A 200 g battery pack must not rattle in its bay when a robot cleaner drops off a door sill, so something has to fill the space above it, in 100,000 robots a year. The pack is 70 x 37 with long edges rounded to 9.2, and a cover holds it 1.5 mm below the bay's roof; measured from the roof's centre, screw bosses hang down at 38.3 mm along the pack and 11 mm across, 5.4 in diameter. Allow for jolts of 10 g, which is 20 N, and for packs that vary by a few tenths.

The space of 1.5 mm varies with the pack, so the filler has to be springy. A 3 mm sheet of soft sponge is squeezed by half, and still by 40% if the pack is 0.3 smaller.

Such foam gives about 30 kPa at a quarter's squeeze and, with pressure in step with squeeze, 60 kPa at half. A piece 40 x 16 then presses with 640 mm² x 0.06 = 38 N on a full-sized pack, and with 640 mm² x 0.048 = 31 N on one 0.3 smaller. That covers the 20 N jolt with both, without loading the cover much. The width of 16 lies within the 18.6 mm that is flat between the pack's rounded edges.

A 2 mm sheet cut to 50 x 24 would press with 36 N too, but only on a pack of full size. With one 0.3 smaller its squeeze falls from a quarter to a tenth and it presses with about 14 N, 6 N too little, so the jolt lifts the pack off the cover.

The length of 40 keeps it 15 mm clear of the bosses at both ends. It is a plain rectangle with 2 mm corners, cut from the roll with a steel-rule die, which costs little and needs no mould.

CAD program (FreeCAD, mm):

```python
"""Battery pad."""

import FreeCAD as App
import Part
from FreeCAD import Vector


def rectangle(x0, x1, y0, y1, r):
    """A face with rounded corners."""
    d = r * (1 - 0.5 ** 0.5)  # from the sides to the middle of a corner arc
    edges = [
        Part.LineSegment(Vector(x0 + r, y0, 0), Vector(x1 - r, y0, 0)),
        Part.Arc(Vector(x1 - r, y0, 0), Vector(x1 - d, y0 + d, 0), Vector(x1, y0 + r, 0)),
        Part.LineSegment(Vector(x1, y0 + r, 0), Vector(x1, y1 - r, 0)),
        Part.Arc(Vector(x1, y1 - r, 0), Vector(x1 - d, y1 - d, 0), Vector(x1 - r, y1, 0)),
        Part.LineSegment(Vector(x1 - r, y1, 0), Vector(x0 + r, y1, 0)),
        Part.Arc(Vector(x0 + r, y1, 0), Vector(x0 + d, y1 - d, 0), Vector(x0, y1 - r, 0)),
        Part.LineSegment(Vector(x0, y1 - r, 0), Vector(x0, y0 + r, 0)),
        Part.Arc(Vector(x0, y0 + r, 0), Vector(x0 + d, y0 + d, 0), Vector(x0 + r, y0, 0)),
    ]
    return Part.Face(Part.Wire([e.toShape() for e in edges]))


face = rectangle(-20, 20, -8, 8, 2)
thickness = 3

result = face.extrude(Vector(0, 0, thickness))
Part.show(result)
```
